This is the moving jaw of an outdoor line clamp. It presses a conductor onto a brass seat and carries no current.

- One M8 bolt, tightened to 27 Nm, pulls it down through a spring washer 14.8 mm across.
- The seat is 5 mm thick and 24 wide. On one side it has a groove 2.5 deep, 11.5 mm from the bolt's axis, and a notch 13 wide that goes right through, from 10 mm outward. The other side is flat and ends at 16.5 mm.
- Conductors run from 5 to 13 mm, or a flat lug is clamped instead.
- The same jaw must suit them all, without loose packing pieces.
- It stands outdoors for thirty years.
- 80,000 are needed a year.

27 Nm on an M8 bolt gives about 27 / (0.2 × 0.008) = 17 kN. The jaw spans from a groove 10 mm on one side of the bolt to a heel 14 mm on the other. Taken as a point load, that bends it with 99 Nm, or about 900 MPa beside the hole. The washer spreads the load and lowers this, but structural steel would still bend. So it is forged from 42CrMo4, 7 mm thick, and hardened and tempered. Zinc flake protects it without the heat of a zinc bath.

The 5 mm heel makes one jaw do for all sizes. For thin conductors and lugs it drops into the seat's notch. Turned half round, it stands on the seat's flat side, and with two 2.5 mm grooves the jaw then lies square on a 10 mm conductor. At 13 mm it tilts 7 degrees, which the 10 mm round hole allows.

The model, in CadQuery:

```python
"""Clamp keeper. As packed, its heel stands in the seat's notch: so it takes a lug, or a conductor under 7 mm, and a second between bolt and heel.
For a thicker one it is turned half round, groove over groove, and its heel stands on the seat's short side."""

import cadquery as cq

CLAMP_L = 24
CLAMP_SIDES = (18, 16.5)
CLAMP_SEAT_T = 5
KEEPER_T = 7
GROOVE_R = 7.5
GROOVE_DEPTH = 2.5
KEEPER_HEEL, KEEPER_HOLE, KEEPER_DRAFT = (12, 4), 10, 5  # square on a 10 mm conductor; the hole lets it rock 13 degrees
KEEPER_GROOVE_Y = 10
HEEL_Y = 14


def clamp_groove(y):
    return (
        cq.Workplane("YZ")
        .center(-y, GROOVE_DEPTH - GROOVE_R)
        .circle(GROOVE_R)
        .extrude(CLAMP_L, both=True)
    )


def clamp_jaw(thickness, bevel, taper, groove_y):
    """One jaw of a line clamp, face down, with its groove on the long side."""
    long, short = CLAMP_SIDES
    outline = cq.Sketch().rect(CLAMP_L, short + long).vertices().fillet(5).reset()
    return (
        cq.Workplane("XY", origin=(0, (short - long) / 2, 0))
        .placeSketch(outline)
        .extrude(thickness, taper=taper)
        .faces(">Z")
        .edges()
        .chamfer(bevel)
        .cut(clamp_groove(groove_y))
    )


drilled = True

heel = (
    cq.Workplane(cq.Plane((0, HEEL_Y, 0), (1, 0, 0), (0, 0, -1)))
    .placeSketch(cq.Sketch().rect(*KEEPER_HEEL).vertices().fillet(1.8).reset())
    .extrude(CLAMP_SEAT_T, taper=KEEPER_DRAFT)
)
keeper = (
    clamp_jaw(KEEPER_T, 2.5, KEEPER_DRAFT, KEEPER_GROOVE_Y)
    .union(heel)
    .faces("<Z")
    .edges()
    .fillet(1)
)
if drilled:
    keeper = keeper.faces(">Z").workplane(origin=(0, 0, 0)).hole(KEEPER_HOLE)

result = keeper
```
